- Function: the pivot seat in which a canal grab's body swings on a 20 mm pin, up to 40° each way.
- It joins two upright 5 mm stainless plates with a 30 mm gap between them. Datum: the inner plate's inner face; the outer plate ends at 40 mm.
- Both plates reach at least 24 mm from the pin's axis all round.
- A flanged polymer bush enters from each end: 23 mm outside, sleeve 15 mm long, flange 30 mm across and 1.5 mm thick.
- The swinging neighbours' faces lie at −2.5 and 42.5 mm; each flange needs 1 mm of play.
- Worst load: 5 kN across the pin, when the grab snags.
- Wet and gritty. 20 a year.

Both bushes must share one axis, or the pin binds. One tube through both plates gives them a single bore, instead of two short seats that welding would pull apart.

The boss is turned from stainless 304 bar, 32 mm outside and 40 mm long, so its ends are flush with the plates' outer sides. Each bush flange then sits on a turned face, with 1 mm of play to its neighbour. The 23 mm bore leaves a 4.5 mm wall for the welds, and the plates keep about 8 mm of metal or more round the boss.

The bore is reamed after welding, in one pass from end to end. The two bushes carry the 5 kN on 20 × 30 mm, or 8 MPa. Chamfers at both ends lead them in.

The part in build123d (millimetres):

```python
"""Neck boss."""

import math
from collections import namedtuple
from build123d import *

Turned = namedtuple("Turned", "start outside inside threads", defaults=((), ()))  # steps along Z as (diameter, end)
Bush = namedtuple("Bush", "bore d length flange_d flange")  # the length includes the flange
TUBE = 30
PLATE = 5
LEAD_IN = 0.4
PITCH = {3: 0.5, 4: 0.7, 5: 0.8, 6: 1, 8: 1.25, 10: 1.5, 12: 1.75, 14: 2, 16: 2, 20: 2.5}
CLEAR = {3: 3.4, 4: 4.5, 5: 5.5, 6: 6.6, 8: 9, 10: 11, 12: 13.5}
RIVET_NUT = (6, 7.5)  # hole and countersink of an M4 rivet nut
NECK_BUSH = Bush(20, 23, 16.5, 30, 1.5)
EYE_D = 32
NECK_BOSS = Turned(0, ((EYE_D, TUBE + 2 * PLATE),), ((NECK_BUSH.d, TUBE + 2 * PLATE),))


def pitch_of(hole):
    return hole.pitch or PITCH[hole.d]


def countersunk(hole):
    """The diameters of a countersunk hole and of its mouth, or None."""
    return RIVET_NUT if hole.kind == "rivet nut" else (CLEAR[hole.d], 2.24 * hole.d) if hole.kind == "sunk" else None


def drill(holes):
    """Cuts a list of holes; a blind one ends in the drill's point, a tapped one 2 pitches under its thread."""
    for hole in holes:
        (d, mouth), depth = countersunk(hole) or (hole.d, None), hole.depth
        outline = [(0, 0), (d / 2, 0), (d / 2, depth)]
        if mouth:
            outline[1:2] = [(mouth / 2, 0), (d / 2, (mouth - d) / 2)]
        if hole.kind == "blind tap":
            d, depth = d - pitch_of(hole), depth + 2 * pitch_of(hole)
            outline += [(d / 2, hole.depth), (d / 2, depth)]
        outline.append((0, depth + 0.3 * d * hole.kind.startswith("blind")))
        cutter = Solid.revolve(Face(Wire.make_polygon([(r, 0, z) for r, z in outline])), 360, Axis.Z)
        add(Plane(hole.at, z_dir=hole.along) * cutter, mode=Mode.SUBTRACT)


def contour(start, steps, outside):
    """(diameter, z) along one side of a turned piece. Ends and shoulders have a lead-in chamfer; grooves are left square."""
    way, points = 1 if outside else -1, []
    sizes = [-math.inf, *(way * d for d, _ in steps), -math.inf]
    grooves = [0 < k <= len(steps) and sizes[k] < min(sizes[k - 1], sizes[k + 1]) for k in range(len(sizes))]
    for k, (d, end) in enumerate(steps, 1):
        first, last = (sizes[k] - sizes[n] > 2.5 * LEAD_IN and not grooves[n] for n in (k - 1, k + 1))
        points += [(d - 2 * way * LEAD_IN, start), (d, start + LEAD_IN)] if first else [(d, start)]
        points += [(d, end - LEAD_IN), (d - 2 * way * LEAD_IN, end)] if last else [(d, end)]
        start = end
    return points


def half_section(piece):
    inside = contour(piece.start, piece.inside, False) if piece.inside else [(0, piece.start), (0, piece.outside[-1][1])]
    with BuildSketch(Plane.XZ) as section:
        Polygon(*((d / 2, z) for d, z in contour(piece.start, piece.outside, True) + inside[::-1]), align=None)
    return section.sketch


piece = NECK_BOSS
holes = ()

with BuildPart() as part:
    revolve(half_section(piece), Axis.Z)
    drill(holes)

result = part.part
```
